- Purpose: a dark knee with a technical look on the left leg of a toy robot; decoration that a child will pick at.
- Positions are in mm from the robot's centre plane (x, outward) and the floor (z).
- The leg's front leans back about 7 degrees and falls away by about 11 toward x 40. It offers a seat 1.0 proud of its skin.
- Two holes of about 2.35 run front to back at x 19, z 37 and x 31.5, z 38. Each ends in a flat, 5 behind the skin, reachable while the body is open.
- A shin guard, 2 proud of the skin, lies below z 28.6 and inboard of a line from x 14.8, z 28.4 to x 8.5, z 42.8.
- Above, a ledge starts at z 45.7 at x 17.6 and rises to z 47.5 at x 32.8.
- It must not come off under a fingernail; 100,000 a year are needed.

A separate black moulding gives a clean colour edge without masking or paint, so this is a thin ABS panel that follows the leg's curve.

The plate is about 1.0 mm thick with a 0.06 mm gap to its seat. Its face lies 2.1 mm over the skin, practically level with the 2 mm shin guard, so the guard shields its lower and inner edges. Five rounded ribs stand 0.9 mm higher and run across it, widening with the outline from about 23 mm at the bottom to 31 mm at the top.

Two pegs of about 2.2 mm go through the leg and are heat-staked behind, where no child can reach. Two pegs also stop it turning. They point straight back although the panel wraps round the leg, because they must follow the holes and the mould's draw.

CAD program (CadQuery, mm):

```python
"""Knee panel left."""

import math
import cadquery as cq

DRAFT = 1.5
PIN_DRAFT, CORE_DRAFT = 0.7, 0.6  # edges of the plate and its ribs; pegs
PAST = 1.5  # a lofted half runs this far past the seam until it is trimmed
BED = 0.06  # gap under a piece of trim

# Rows (z, from x, to x, front depth, rear depth, slope across) of the thigh
THIGH = ((14, -12, 47, 40.4, 38.4, 0), (20, -12, 46.9, 40.3, 38.3, 0), (35, -12, 46.2, 39.3, 37.2, 0.08), (50, -12, 45.2, 37.5, 35.2, 0.2),
         (61.5, -12, 44.3, 36, 33.5, 0.27), (64, -11, 43, 34.8, 32.3, 0.27), (66.5, -8, 39, 30.5, 28, 0.27))
THIGH_N = 2.6  # 2 is an ellipse, 4 nearly square
KNEE = ((15.8, 30, 0.5), (38.6, 30.2), (40.8, 45.6, -0.8), (10.2, 43.2))
KNEE_RIBS, KNEE_SEAT = 5, 1.0
PEG_D, PEG_HOLE_D, PEG_L, STAKE_D, STAKE_H, SWELL_L = 2.2, 2.35, 5, 3.8, 0.8, 2.5  # heat-staked pegs of the black trim
KNEE_PEGS = ((19, 37), (31.5, 38))


def row_steps(rows):
    """The distances along the outline from row to row."""
    return [math.hypot(b[0] - a[0], max(abs(v - u) for u, v in zip(a[1:5], b[1:5]))) for a, b in zip(rows, rows[1:])]


def places(steps, count):
    """Evenly spaced places along the steps: the number of the step and how far into it, from 0 to 1."""
    run = [0]
    for step in steps:
        run.append(run[-1] + step)
    for i in range(count + 1):
        s = run[-1] * i / count
        k = min(sum(start <= s for start in run), len(steps)) - 1
        yield k, (s - run[k]) / steps[k]


def evenly(points, steps, count):
    """Evenly spaced points on the lines between the given ones."""
    return [[a + (b - a) * t for a, b in zip(points[k], points[k + 1])] for k, t in places(steps, count)]


def faired(rows, count=300):
    """Many rows on curves that pass through the given ones and never overshoot them."""
    steps = row_steps(rows)
    rates = [[(v - u) / h for u, v in zip(a, b)] for a, b, h in zip(rows, rows[1:], steps)]
    slopes = [rates[0], *([2 * p * q / (p + q) if p * q > 0 else 0 for p, q in zip(a, b)] for a, b in zip(rates, rates[1:])), rates[-1]]
    out = []
    for k, t in places(steps, count):
        h = steps[k]
        out.append([(1 + 2 * t) * (1 - t) ** 2 * a + t * (1 - t) ** 2 * h * p + t * t * (3 - 2 * t) * b + t * t * (t - 1) * h * q
                    for a, b, p, q in zip(rows[k], rows[k + 1], slopes[k], slopes[k + 1])])
    return out


def raised(fine, high):
    """The rows that lie so much further out."""
    out = []
    bottom, top = fine[0][0] - 0.7 * high, fine[-1][0] + 0.7 * high
    for row in fine[::2]:
        z = bottom + (top - bottom) * (row[0] - fine[0][0]) / (fine[-1][0] - fine[0][0])
        near = [(r, math.sqrt(max(high ** 2 - (r[0] - z) ** 2, 0))) for r in fine if abs(r[0] - z) <= high + 1e-6]
        x0 = min(r[1] - rise for r, rise in near)
        x1, front, rear = (max(r[i] + rise for r, rise in near) for i in (2, 3, 4))
        out.append([z, x0, x1, front, rear, row[5]])
    return out


def unit_outline(n):
    """Thirteen evenly spaced points on half a superellipse of size 1, and their spacing."""
    fine = [(math.copysign(abs(math.cos(t)) ** (2 / n), math.cos(t)), round(math.sin(t), 12) ** (2 / n)) for t in (k * math.pi / 400 for k in range(401))]
    steps = [math.dist(a, b) for a, b in zip(fine, fine[1:])]
    return evenly(fine, steps, 12), sum(steps) / 12


UNIT, UNIT_STEP = unit_outline(THIGH_N)
FAIRED_THIGH = faired(THIGH)


def half_section(row, drop):
    """The front half of the outline at a row. It leans in from the seam for draft, and drops by so much for each millimetre of depth."""
    z, x0, x1, front, _, tilt = row
    depth, half = front + PAST, (x1 - x0) / 2
    lean = math.tan(math.radians(DRAFT)) * depth
    points = [cq.Vector(x0 + half + x, -y, z + tilt * x - drop * y) for x, y in (((half - lean * v) * u, depth * v - PAST) for u, v in UNIT)]
    ways = [cq.Vector(-lean, -way * depth, -tilt * lean - way * drop * depth) * UNIT_STEP for way in (1, -1)]
    curve = cq.Edge.makeSpline(points, tangents=ways, parameters=list(range(13)), scale=False)
    return cq.Wire.assembleEdges([curve, cq.Edge.makeLine(points[-1], points[0])])


def form(high=0.0):
    """The front half of the thigh, grown by so much."""
    middle, half = (THIGH[-1][0] + THIGH[0][0]) / 2, (THIGH[-1][0] - THIGH[0][0]) / 2
    rows = raised(FAIRED_THIGH, high) if high else FAIRED_THIGH
    # even steps along the outline: a loft through few or uneven ones bulges
    through = evenly(rows, row_steps(rows), 24)
    return cq.Solid.makeLoft([half_section(row, math.tan(math.radians(DRAFT)) * (row[0] - middle) / half) for row in through])


def skin_y(solid, x, z):
    """Where the front of a body lies at a place (x, z)."""
    line = cq.Edge.makeLine(cq.Vector(x, 0, z), cq.Vector(x, -100, z))
    return min(point.Y for point in line.intersect(solid).Vertices())


def normal(a, b, bow, way):
    """The outward direction at the start (way -1) or end (way 1) of a line or arc."""
    angle = math.atan2(b.y - a.y, b.x - a.x) - math.pi / 2 + way * 2 * math.atan(2 * bow / (b - a).Length)
    return cq.Vector(math.cos(angle), math.sin(angle))


def grown(corners, grow):
    """The corners of an outline that lies so much further out."""
    ends = [(cq.Vector(*a[:2]), cq.Vector(*b[:2]), a[2] if len(a) > 2 else 0) for a, b in zip(corners, corners[1:] + corners[:1])]
    normals = [(normal(*ends[k - 1], 1), normal(*ends[k], -1)) for k in range(len(ends))]
    points = [end[0] + (m + n) * (grow / (1 + m.dot(n))) for end, (m, n) in zip(ends, normals)]
    radii = [bow and (b - a).Length ** 2 / 8 / bow + bow / 2 + grow for a, b, bow in ends]
    return [(p.x, p.y, r and r - math.copysign(math.sqrt(r ** 2 - (q - p).Length ** 2 / 4), r)) for p, q, r in zip(points, points[1:] + points[:1], radii)]


def outline(corners, y, radius, grow):
    """A wire of lines and arcs in x and z with rounded corners."""
    corners = grown(corners, grow)
    path = cq.Workplane("XZ", origin=(0, y, 0)).moveTo(*corners[0][:2])
    for a, b in zip(corners, corners[1:] + corners[:1]):
        path = path.sagittaArc(b[:2], -a[2]) if a[2] else path.lineTo(*b[:2])
    face = cq.Face.makeFromWires(path.close().val())
    return face.fillet2D(radius, face.Vertices()).outerWire()


def prism(corners, y0, y1, radius, grow):
    """An outline drawn from y0 to y1; it narrows on the way by the draft."""
    less = abs(y1 - y0) * math.tan(math.radians(PIN_DRAFT))
    return cq.Solid.makeLoft([outline(corners, y0, radius, grow), outline(corners, y1, radius, grow - less)], True)


def layer(outlines, high, low, radius, grow=0.0, edge=0.0):
    """What lies between two heights over the thigh, inside each outline in x and z; the top edges may be rounded."""
    deep = max(row[3] for row in THIGH) + high + 1
    over, under = form(high), form(low)
    pads = []
    for corners in outlines:
        pad = cq.Workplane(obj=over).intersect(cq.Workplane(obj=prism(corners, -deep / 8, -deep, radius, grow + deep * 0.008)))
        if edge:
            pad = pad.faces("<Y").edges().fillet(edge)
        pads.append(pad.cut(cq.Workplane(obj=under)))
    return pads


def stripes(corners, count, gap):
    """A four-cornered outline divided into ribs that lie one above another."""
    (a, b, c, d), low, top = (cq.Vector(*p[:2]) for p in corners), (*corners[0], 0)[2], -(*corners[2], 0)[2]
    part = gap / 2 / (d - a).Length
    for k in range(count):
        s, t = k / count + part, (k + 1) / count - part
        p, q, r, u = a + (d - a) * s, b + (c - b) * s, b + (c - b) * t, a + (d - a) * t
        yield (p.x, p.y, low + (top - low) * s), (q.x, q.y), (r.x, r.y, -low - (top - low) * t), (u.x, u.y)


def pegs(spots, high):
    """Pegs on the back of a piece of trim, with their heads and swollen to fill their holes."""
    skin, room = form(), form(high)
    for x, z in spots:
        y = round(skin_y(skin, x, z), 1)
        seat = y + PEG_L  # the flat that the head is staked on
        length, r = seat + STAKE_H / 2 - (y - 6), (PEG_D + 0.15) / 2
        stem = cq.Solid.makeCone(r, r - length * math.tan(math.radians(CORE_DRAFT)), length, cq.Vector(x, y - 6, z), cq.Vector(0, 1, 0))
        yield cq.Workplane(obj=stem).intersect(cq.Workplane(obj=room))
        yield cq.Workplane("XZ", origin=(x, seat, z)).circle(STAKE_D / 2).extrude(-STAKE_H)
        yield cq.Workplane("XZ", origin=(x, seat, z)).circle(PEG_HOLE_D / 2).extrude(SWELL_L)


def ribbed(corners, seat, ribs, spots):
    """A black panel with round-edged ribs across it."""
    r = (corners[3][1] - corners[0][1]) / ribs / 4
    panel = layer([corners], seat + 1.1, seat + BED, 0.9)[0]
    for rib in layer(stripes(corners, ribs, 0.2), seat + 1.3 + r, seat + 0.55, 1.05 * r, -0.25, 0.65 * r):
        panel = panel.union(rib)
    for peg in pegs(spots, seat + 0.4):
        panel = panel.union(peg)
    return panel


result = ribbed(KNEE, KNEE_SEAT, KNEE_RIBS, KNEE_PEGS)
```
